Design the end fitting for a steel tube, 18 mm in diameter with a 2 mm wall, that works as a push rod under the sea. It turns on a 16 mm pin, in a plastic bush pressed into a 20 mm hole. The tube's end is 38 mm from the pin's centre. Neighbouring parts lie 3 mm from the fitting's faces, so nothing within 30 mm of the pin may be thicker than 8 mm. The rod carries 3.2 kN in either direction. The tube is galvanised inside and out after joining, so its bore must stay open. Eight a year.

The tube is 18 mm thick and the space at the pin allows 8, so the fitting has to be flat there and pick up the tube further along. I cut it from 8 mm S235 plate with a fork at the back. The tube butts on the fork's floor, 38 mm from the pin, and the 20 mm prongs lie along its sides. The plate covers only a strip of the tube's mouth, so zinc and water pass on both sides.

The fork is 18.3 mm wide, 0.3 more than the tube. Four seams along the prongs, each 19 mm long with a 1.4 mm throat, carry 3.2 kN at 30 MPa.

Round the pin the plate has a 15 mm radius. That leaves 5 mm each side of the 20 mm hole, at 40 MPa. The hole is drilled after welding, with the rod's other eye in the same jig, because welding would shift it. It is reamed in that jig after galvanising, because some 0.08 mm of zinc on its wall would leave it 0.16 mm too narrow for the bush.

The part in build123d (millimetres):

```python
"""Push rod eye. The tube butts on the fork's floor, and is welded along both sides of each prong."""

from collections import namedtuple
from build123d import *

LINKAGE_T = 8
ARM_TIP_R = 15
PUSH_ROD_D = 18
FORK_SEAT, FORK_LAP, FORK_PLAY, FORK_LEAD = 38, 20, 0.3, 1      # from its pin, the flat eye passes the neighbouring parts before its fork takes the tube
PIN_SHANK = (12, 7.5)
THRUST = (17, 30, 3)
THRUST_T = THRUST[2]
PIVOT_BUSH = (30, THRUST_T, 20)                 # flange, its length, spigot
DOWN = (0, 0, -1)


def turned(*corners):
    """Half the section of a round piece, through (diameter, z) or (diameter, z, chamfer)."""
    with BuildSketch(Plane.XZ) as sketch:
        Polygon(*[(c[0] / 2, c[1]) for c in corners], align=None)
        for d, z, size in (c for c in corners if len(c) > 2):
            chamfer(sketch.vertices().sort_by_distance((d / 2, z, 0))[0], size)
    return sketch.sketch


Drilling = namedtuple("Drilling", "at along d depth tap tap_depth sink ream", defaults=(None, None, None, None))


def drill(holes):
    """Cuts these holes in the part that is being built."""
    for hole in holes:
        wide = hole.tap or hole.ream or hole.d
        mouth = hole.sink or wide
        steps = [(mouth, -0.5), (mouth, 0), (wide, (mouth - wide) / 2)] if hole.sink else [(wide, -0.5)]
        steps += [(wide, hole.tap_depth), (hole.d, hole.tap_depth), (hole.d, hole.depth)] if hole.tap else [(wide, hole.depth)]
        seat = Plane(hole.at, z_dir=hole.along)
        revolve(seat * turned((0, -0.5), *steps, (0, hole.depth + 0.3 * hole.d)), Axis(hole.at, hole.along), mode=Mode.SUBTRACT)


def reamed(at, along, d, depth):
    return Drilling(at, along, d - 0.2, depth, ream=d)


def pin_hole(x, y, thickness, d=PIN_SHANK[0]):
    return reamed((x, y, thickness), DOWN, d, thickness + 5)


PUSH_ROD_EYE_HOLES = [pin_hole(0, 0, LINKAGE_T, PIVOT_BUSH[2])]

end, gap = FORK_SEAT + FORK_LAP, PUSH_ROD_D + FORK_PLAY
with BuildPart() as eye:
    with BuildSketch() as sketch:
        Circle(ARM_TIP_R)
        Rectangle(end, 2 * ARM_TIP_R, align=(Align.MIN, Align.CENTER))
        with Locations((FORK_SEAT, 0)):
            Rectangle(FORK_LAP, gap, align=(Align.MIN, Align.CENTER), mode=Mode.SUBTRACT)
        chamfer(sketch.vertices().group_by(Axis.X)[-1], FORK_LEAD)
    extrude(amount=LINKAGE_T)
    drill(PUSH_ROD_EYE_HOLES)

result = eye.part
```
